Design the top slide of a small X-Y-pivot support. It rides on a crossed roller guide and holds the pivot bearing on which a loaded table turns.

Datum: the pivot axis, and the seat on top of the guide rails; z is up. Two outer rails, 30 × 5.6 × 6 mm, run along x under the seat, backs at y ±13.5, M2 screws at x ±7.5, y ±11. One must be adjustable sideways to preload the guide. The carriage below has its top at z −6.5. A lug on it, 5 mm long in x and 3 mm wide, reaches z −0.2 between the inner rails, which stand 3 mm apart. It must stop the slide at ±8.5 mm. A rib at its foot, as wide and 22 mm long in x, reaches z −4 and must pass clear.

The bearing is 10 × 21 × 5 mm, its upper face at z 6.5. A plate with M2 screws on a 24 mm square clamps its outer ring, whose face runs from 16.5 to 21 mm diameter. In one support, the faces at y ±17 strike end stops. Loads: 345 N down, 565 N sideways. We build 1,200 a year, for dry rooms.

The bearing seat governs this block. It is 21 mm across and 4.9 mm deep in a top at z 6.4, so the ring stands 0.1 mm proud and the clamp bears on it, not on the block. The depth is held to ±0.015 mm from the top. A 17.5 mm through hole leaves a ledge 1.75 mm wide; 345 N over its 106 mm² is 3.3 MPa.

Milled 6061 is therefore enough, anodised afterwards. The outline is 34 mm square, which puts the striking faces at ±17 mm.

Skirts hang 5.5 mm beside the rails, 1 mm above the carriage. One locates its rail. The other leaves 0.3 mm behind its rail, and three M2 screws through it set the preload.

Two stops, 2 mm wide, hang between the inner rails with 0.5 mm either side. Their faces at ±11 mm meet the 5 mm lug after 8.5 mm. They end at z −3.7, 0.3 mm above the rib. Being milled in one piece with the block, they need no pins near the finished guide.

The part in CadQuery (millimetres):

```python
"""Upper block. The cross slide, with the pivot's bearing seat. Its zero is on its rails' seat."""

import cadquery as cq

LEAD_IN = 0.3
FREE_STOP = 8.5  # of this slide, each way: the table's full shift and full turn at once take 5.1 of the guide's 9
RAIL_H = 6
PAIR_W = 12
RAIL_PITCH = 15
RAIL_HOLE_IN = 2.5
RIB = 1.5
CHANNEL = RIB + PAIR_W
OUTER_HOLE = CHANNEL - RAIL_HOLE_IN
RELIEF, RELIEF_W = 0.5, 7.5
SKIRT_H, SKIRT = RAIL_H - RELIEF, 17
PRELOAD_AT = (-RAIL_PITCH / 2, 0, RAIL_PITCH / 2)
ADJUST = 0.3  # gap behind the rail that the preload screws press
KEEL_W, KEEL_H = 2, 3.7  # the stops, which hang between the inner rails and meet the carriage's lug
LUG_L = 5
UPPER_T = 6.4
CROSS_STOP = LUG_L / 2 + FREE_STOP
PIVOT_OD = 21
PIVOT_H = 5
PROUD = 0.1  # an outer ring stands out of its seat, so that its clamp bears on it
PIVOT_SEAT = PIVOT_H - PROUD
PIVOT_SHOULDER = 17.5
CLAMP_PITCH = 24

upper = (
    cq.Workplane("YZ")
    .polyline(
        [
            (-SKIRT, UPPER_T),
            (-SKIRT, -SKIRT_H),
            (-CHANNEL - ADJUST, -SKIRT_H),
            (-CHANNEL - ADJUST, 0),
            (-RELIEF_W, 0),
            (-RELIEF_W, RELIEF),
            (RELIEF_W, RELIEF),
            (RELIEF_W, 0),
            (CHANNEL, 0),
            (CHANNEL, -SKIRT_H),
            (SKIRT, -SKIRT_H),
            (SKIRT, UPPER_T),
        ]
    )
    .close()
    .extrude(SKIRT, both=True)
)

# its two stops
stops = (
    cq.Workplane("XY", origin=(0, 0, RELIEF))
    .rarray(CROSS_STOP + SKIRT, 1, 2, 1)
    .rect(SKIRT - CROSS_STOP, KEEL_W)
    .extrude(-(KEEL_H + RELIEF))
)
upper = upper.union(stops)

upper = (
    upper.copyWorkplane(cq.Workplane("XY", origin=(0, 0, UPPER_T)))
    .pushPoints([(0, 0)])
    .cboreHole(PIVOT_SHOULDER, PIVOT_OD, PIVOT_SEAT)
    .faces(">Z")
    .edges("%CIRCLE")
    .chamfer(LEAD_IN)
    .rarray(RAIL_PITCH, 2 * OUTER_HOLE, 2, 2)
    .hole(2)
    .rarray(CLAMP_PITCH, CLAMP_PITCH, 2, 2)
    .hole(2)
)

preload_holes = (
    cq.Workplane("XZ", origin=(0, -SKIRT, -RAIL_H / 2))
    .pushPoints([(x, 0) for x in PRELOAD_AT])
    .circle(1)
    .extrude(-(SKIRT - CHANNEL))
)

result = upper.cut(preload_holes)
```
